- Finger sleeve on the wire handle of a plug-in module. It also holds the handle shut.
- Wire: 0.9 mm stainless, with an unbroken straight top bar 11 mm long.
- Module top: flat, 0.95 mm below the bar's axis when shut. The sleeve may rest on it.
- Ridge on that top: half-round, 0.4 mm radius, 3.9 mm wide, centred 1.1 mm ahead of the bar and level with the flat.
- Motion: the bar swings forward on a 10.13 mm radius about an axis 1.9 mm ahead of it and 9.95 mm below. The sleeve must click over the ridge, with 10 N at the finger at most.
- Surroundings: indoor rack, 0 to 70 °C.
- Quantity: 200,000 a year.

The sleeve has to be soft enough to pass a metal ridge and must not slip off the wire. TPU moulded straight over the bar does both, and needs no slit or glue.

At 1.9 diameter it just rests on the module's top. The ridge's centre lies 9.04 from the swing axis and the bar 10.13, so 1.09 separates them where the radii need 0.95 + 0.4 = 1.35. The 0.26 difference is the click, shared between the 0.5 wall of TPU and the springy wire. The finger force is still to be tested.

A length of 8.1 covers the ridge with room for a fingertip. It leaves about 1.4 of bare straight wire at each end, where the mould shuts off.

CAD program (FreeCAD, mm):

```python
"""Grip. A sleeve that is moulded over the bail's top bar."""

import FreeCAD as App
import Part
from FreeCAD import Vector

WIRE = 0.9
GRIP_D, GRIP_L = 1.9, 8.1

origin = Vector(0, 0, 0)
axis = Vector(0, 1, 0)

sleeve = Part.makeCylinder(GRIP_D / 2, GRIP_L / 2, origin, axis)
bore = Part.makeCylinder(WIRE / 2, GRIP_L / 2, origin, axis)
half = sleeve.cut(bore)

grip = half.fuse(half.mirror(origin, axis))

result = grip
Part.show(result)
```
